- Housing round the brake and encoder board at the rear of an AGV motor. A lid must open on them while the cables stay in place.
- Datum: the joint with the motor's rear wall, z = 0.
- Rear wall: 130 mm outside, with a 110 mm pilot 2 high. A groove in its face holds an O-ring, 112 mm inside and of 1.5 mm cord, which seals against the cover's end. Four M4 tie screws on a 122 mm circle, at 22.5°, reach 13.5 mm into the cover.
- Inside: brake, 103 mm across, up to z = 44.8. Board and plug end at z = 54.2.
- Lid: 110 mm pilot 1.5 deep, four M4 × 12 screws through 3 mm, on 122 mm at 45°, and an O-ring 112 mm inside, of 1.5 mm cord.
- Two M12 × 1.5 cable glands at 180° and 155°, 15 mm across flats, thread 6 long. Their leads come from behind the brake.
- Floor dust and splashes. 400 a year.

If the glands sat in the lid, opening it would drag the cables along. So the cover is an open sleeve that stays on the motor and holds both glands, and the lid is a plain disc.

Aluminium tube of 130 mm is turned to a 110.05 mm bore, which fits both pilots and clears the brake by 3.5 mm. The wall of 10 mm takes M4 threads from either end, 15 mm deep for the tie screws and 11 for the lid's. The two sets stand at different angles.

A length of 57 mm leaves 1.3 mm between the board's plug and the lid's pilot. The glands sit at z = 47.5, just behind the brake, so the leads have a short way out. Each gets a flat, milled 1 mm deep, for its seal to press on. The lid's end has the O-ring groove, inside the screws. Anodising protects the outside.

CAD program (build123d, mm):

```python
"""Brake cover."""

import math
from collections import namedtuple
from build123d import *

PITCH = {3: 0.5, 4: 0.7, 5: 0.8, 6: 1, 8: 1.25, 10: 1.5}  # ISO 261 coarse threads
EDGE = 0.5
MOUTH = 0.3
GLUE_PLAY = 0.05
UNDERCUT, UNDERCUT_R, UNDERCUT_DEEP = None, 0.5, 0.2  # marks the foot of a ground shoulder, where the wheel runs out
REAM_STOCK, DRILL_POINT = 0.2, 140
UP, DOWN = (0, 0, 1), (0, 0, -1)
Holes = namedtuple("Holes", "kind d depth at along through pitch", defaults=(False, None))
Gland = namedtuple("Gland", "thread reach spanner high nose bore")


def polar(radius, angle, *z):
    return (radius * math.cos(math.radians(angle)), radius * math.sin(math.radians(angle)), *z)


def circle_of(diameter, count, first, z):
    return [polar(diameter / 2, first + k * 360 / count, z) for k in range(count)]


def pitch_of(holes):
    return holes.pitch or PITCH[holes.d]


def first_drill(holes):
    """Diameter and full depth of the drill that opens a hole."""
    if holes.kind == "tap":
        return round(holes.d - pitch_of(holes) + 0.001, 1), holes.depth + 2 * pitch_of(holes)
    if holes.kind == "ream":
        return round(holes.d - REAM_STOCK, 1), holes.depth + 1
    return holes.d, holes.depth


def bores(*patterns):
    """What the drills, taps, reamers and counterbores of these patterns take away."""
    solids = []
    for h in patterns:
        r, (drill, deep) = h.d / 2, first_drill(h)
        mouth = [(r + MOUTH, 0), (r, -MOUTH)] if h.kind in ("tap", "ream") and h.d <= 12 else [(r, 0)]
        if h.kind == "sink":
            wall = [(r, 0), (0, -r)]
        elif h.through or h.kind == "flat":
            wall = [*mouth, (r, -h.depth), (0, -h.depth)]
        else:
            step = [(r, -h.depth)] if drill != h.d else []
            wall = [*mouth, *step, (drill / 2, -h.depth), (drill / 2, -deep), (0, -deep - drill / 2 / math.tan(math.radians(DRILL_POINT / 2)))]
        with BuildPart() as one:
            with BuildSketch(Plane.XZ):
                Polygon((0, 0), *dict.fromkeys(wall), align=None)
            revolve(axis=Axis.Z)
        solids += [one.part.solid().moved(Plane(origin=p, z_dir=-Vector(h.along)).location) for p in h.at]
    return solids


def corners(profile):
    """The (radius, z) points of a turned profile whose corners are (diameter, z), (diameter, z, chamfer) or (diameter, z, UNDERCUT)."""
    points, out = [Vector(p[0] / 2, p[1]) for p in profile], []
    for k, (p, given) in enumerate(zip(points, profile)):
        near = (points[k - 1], points[(k + 1) % len(points)])
        out += [p + (q - p).normalized() * given[2] for q in near] if any(given[2:]) else [p]
    return [(round(p.X, 4), round(p.Y, 4)) for p in out]


def undercuts(profile):
    """(diameter, z, way) of each undercut shoulder; way leads from the shoulder along its seat."""
    return [(p[0], p[1], math.copysign(1, before[1] + after[1] - 2 * p[1])) for before, p, after in zip(profile, profile[1:], profile[2:]) if p[2:] == (UNDERCUT,)]


def section(profile):
    with BuildSketch(Plane.XZ) as half:
        Polygon(*corners(profile), align=None)
        for d, z, way in undercuts(profile):
            with Locations((d / 2 - UNDERCUT_DEEP, z + way * UNDERCUT_R)):
                SlotOverall(4 * UNDERCUT_R, 2 * UNDERCUT_R, align=(Align.MIN, Align.CENTER), mode=Mode.SUBTRACT)
    return half.sketch


GLAND_12 = Gland(12, 6, 15, 11, 21, 7)
GLAND_PITCH = 1.5
MOTOR_D = 130
STATOR_D = 110
TIE_PCD = 122
TIE_TURN = 22.5
LID_TURN = 45
CASE_RING, CASE_CORD, CASE_GROOVE, CASE_GROOVE_DEEP = 112, 1.5, 2, 1.15  # an O-ring in each joint of the case, inside the screws, squeezed by 23 %
TUBE_BORE = STATOR_D + GLUE_PLAY
GLAND_SEAT = MOTOR_D / 2 - 1
BRAKE_ANGLE = 180
SIGNAL_ANGLE = 155
COVER_L = 57
COVER_GLANDS_AT = 47.5
COVER_OUTLETS = (BRAKE_ANGLE, SIGNAL_ANGLE)
BRAKE_COVER = [(TUBE_BORE, 0, EDGE), (MOTOR_D, 0, EDGE), (MOTOR_D, COVER_L, EDGE), (TUBE_BORE, COVER_L, MOUTH)]
COVER_TIE_THREADS = Holes("tap", 4, 15, circle_of(TIE_PCD, 4, TIE_TURN, 0), UP)
COVER_LID_THREADS = Holes("tap", 4, 11, circle_of(TIE_PCD, 4, LID_TURN, COVER_L), DOWN)
COVER_GLANDS = [Holes("tap", GLAND_12.thread, 10, [polar(GLAND_SEAT, a, COVER_GLANDS_AT)], polar(-1, a, 0), True, GLAND_PITCH) for a in COVER_OUTLETS]


def turned(profile, *patterns):
    """A plain turned piece with its holes."""
    with BuildPart() as piece:
        revolve(section(profile), axis=Axis.Z)
        for pattern in patterns:
            add(bores(pattern), mode=Mode.SUBTRACT)
    return piece.part


def gland_flat(angle):
    return Plane(origin=polar(GLAND_SEAT, angle, 0), z_dir=polar(-1, angle, 0))


def case_groove(z):
    """The room of an O-ring in an end face, from the height z up."""
    middle = CASE_RING + CASE_CORD
    return turned([(middle + side * CASE_GROOVE, z + up * CASE_GROOVE_DEEP) for side, up in ((-1, 0), (1, 0), (1, 1), (-1, 1))])


with BuildPart() as cover:
    revolve(section(BRAKE_COVER), axis=Axis.Z)
    for angle in COVER_OUTLETS:
        split(bisect_by=gland_flat(angle))
    add(bores(COVER_TIE_THREADS, COVER_LID_THREADS, *COVER_GLANDS), mode=Mode.SUBTRACT)
    add(case_groove(COVER_L - CASE_GROOVE_DEEP), mode=Mode.SUBTRACT)

result = cover.part
```
